A tilting camera deck is locked by one strut on each side. Design the strut; 400 a year. Its pivot is the datum.

The pivot is a fixed sleeve, 4.4 mm across and 2.15 mm long, between a spacer and a screw head that seats on the sleeve. The strut must turn freely there. At the other end an M3 clamp screw in the deck presses the strut against the deck's side bar. As the deck goes from level to 35 degrees up, that screw moves from 35.1 to 47.5 mm from the pivot. The strut must also end the travel at 47.5.

With the clamp tight just off level, the camera's weight in a 3 g pull-out puts 24 N across the strut at the pivot.

A camera may overhang the deck above the strut. Its underside lies 10.5 mm above the clamp screw's centre, square to the deck, and must not be touched at any tilt. From 15 mm on the pivot's side of that screw, the deck itself covers the strut, with its underside 4.5 mm above the screw's centre; it must not be touched either.

One flat strip does this: an eye for the pivot and a slot for the clamp screw. I rout it from 2 mm phenolic laminate, which is light, cheap and needs no tool.

The sleeve is 2.15 mm long, so a strip of 2.0 mm keeps 0.15 mm of freedom when its screw is tight. Sheet sold as 2 mm varies by about 0.2, and a thick strip would be pinched, so I gauge the sheets and use none over 2.1 mm. The 4.5 mm eye leaves 0.1 on the sleeve.

The slot is 3.2 mm wide and its end is centred at 47.4 mm. The 3 mm screw therefore stops at 47.5, at full tilt. It begins at 21 mm, well short of the level position.

The strip is 8.4 mm wide, with 2.6 mm beside the slot. Between the slot's start and the clamp the strip is two legs, 15.7 mm long, which share the 24 N. Halfway along them the bending moment is 24 N x 27.2 mm = 0.65 N m, on 22 mm³: 29 MPa. Each leg also bends by itself, with 12 N x 7.85 mm = 94 N mm at its ends, on 2.25 mm³: 42 MPa. Together that is 71 MPa, or 79 in a sheet of only 1.8 mm, where the laminate bears about 100. A wider strip would soon touch the camera, since near half tilt the rounded tip passes 1.3 mm under it. It would touch the deck as soon, which the strip clears by 1.2 mm when level.

CAD program (CadQuery, mm):

```python
"""Stay."""

import math

import cadquery as cq

M3_CLEAR = 3.2
HINGE, CLAMP, STAY_PIVOT = (10, 31.5), (-26, 32), (-61, 30)  # the stays' tips pass under the camera at every tilt
TILT_RANGE = 35
STAY_T, STAY_W, STAY_SLOT_FROM, STAY_EYE = 2, 8.4, 21, 4.5

tilt = math.radians(-TILT_RANGE)
dx, dy = CLAMP[0] - HINGE[0], CLAMP[1] - HINGE[1]
tilted_clamp = (
    HINGE[0] + dx * math.cos(tilt) - dy * math.sin(tilt),
    HINGE[1] + dx * math.sin(tilt) + dy * math.cos(tilt),
)
STAY_SLOT_TO = round(math.dist(tilted_clamp, STAY_PIVOT) - 0.1, 1)

result = (
    cq.Workplane("XY")
    .moveTo(STAY_SLOT_TO / 2, 0)
    .slot2D(STAY_SLOT_TO + STAY_W, STAY_W)
    .moveTo((STAY_SLOT_FROM + STAY_SLOT_TO) / 2, 0)
    .slot2D(STAY_SLOT_TO - STAY_SLOT_FROM + M3_CLEAR, M3_CLEAR)
    .moveTo(0, 0)
    .circle(STAY_EYE / 2)
    .extrude(STAY_T)
)
```
